Nine of these stand parallel on the floor of a freezer box and, with nine crossing strips, part 100 vials of 12.4 mm into holes 12.7 mm clear at a pitch of 12.95 mm. The crossing strips are 0.25 mm thick, lie at 0, ±12.95 and so on to ±51.8 mm from the middle, and drop in from above; each is uncut only from 27 to 33 mm above the floor. The box's walls stand 64.745 mm from the middle, with a 0.8 mm radius at the floor, and the grid is lowered past linings at 64.625 mm. Vials are 48 mm high and need 12 mm free for fingers; a 0.04 N vial may land on the top edge. Liquid nitrogen has to cross the floor. The need is 1.8 million a year.

The pitch leaves 12.95 - 12.7 = 0.25 mm for the strip, so it is die-cut from card of that thickness. Its height of 33 mm is flush with the crossing strips and leaves 15 mm of vial to grip. At 129.15 mm long it passes the linings with 0.05 mm at each end.

Nine slots open upward, 6 mm deep, to take the uncut band of the crossing strips. They are 0.5 mm wide and flare to 2 mm at the mouth, so the strips meet without force. The short tabs between them buckle at about 2 N (π²EI/4L², 2,000 MPa assumed), far above a vial's weight.

Under each slot a notch 4 mm wide and 2 mm high lets nitrogen through along the floor. The corners are clipped by 0.8 mm to clear the radius at the wall.

The model, in CadQuery:

```python
"""Divider strip."""

import cadquery as cq

BOARD = 0.8  # white-lined chipboard of base and lid: the thickest that leaves the vials their width and the lid its play
STRIP = 0.25  # solid divider card, grain upright: the thickest that leaves ten standard cells in a row
CELLS = 10
CELL = 12.7  # standard cryovial hole, clear between strips and from a strip to the turn-in
PITCH = CELL + STRIP
STRIP_HEIGHT = 33
STRIP_PLAY = 0.05  # at each end, as the grid passes the turn-ins
SLOT = 0.5  # parallel and wider than the card, so that the strips drop together
TAB = 6  # depth of the slots that open upward: a vial that lands between them meets a short, stiff tab
FLARE = 2  # width and depth of a slot's lead-in; on the floor it lets nitrogen through
INSIDE = CELLS * PITCH - STRIP  # between the turn-ins
STRIP_LENGTH = INSIDE - 2 * STRIP_PLAY
STATIONS = [(i - CELLS / 2) * PITCH for i in range(1, CELLS)]


def slotted_strip(depth):
    """Lies flat, slots toward +y."""
    side = [(FLARE / 2, 0), (SLOT / 2, -FLARE), (SLOT / 2, -depth)]
    slot = (
        cq.Workplane("XY")
        .polyline([(-x, y) for x, y in side] + side[::-1])
        .close()
        .extrude(STRIP, both=True)
    )
    strip = (
        cq.Workplane("XY")
        .box(STRIP_LENGTH, STRIP_HEIGHT, STRIP)
        .edges("|Z")
        .chamfer(BOARD)  # clears the folds of the floor
    )
    for x in STATIONS:
        strip = strip.cut(slot.translate((x, STRIP_HEIGHT / 2, 0)))
    return strip


# notches on the floor let nitrogen run to the drains
notches = (
    cq.Workplane("XY")
    .pushPoints([(x, -STRIP_HEIGHT / 2) for x in STATIONS])
    .polygon(4, 2 * FLARE)
    .extrude(STRIP, both=True)
)

result = slotted_strip(TAB).cut(notches)
```
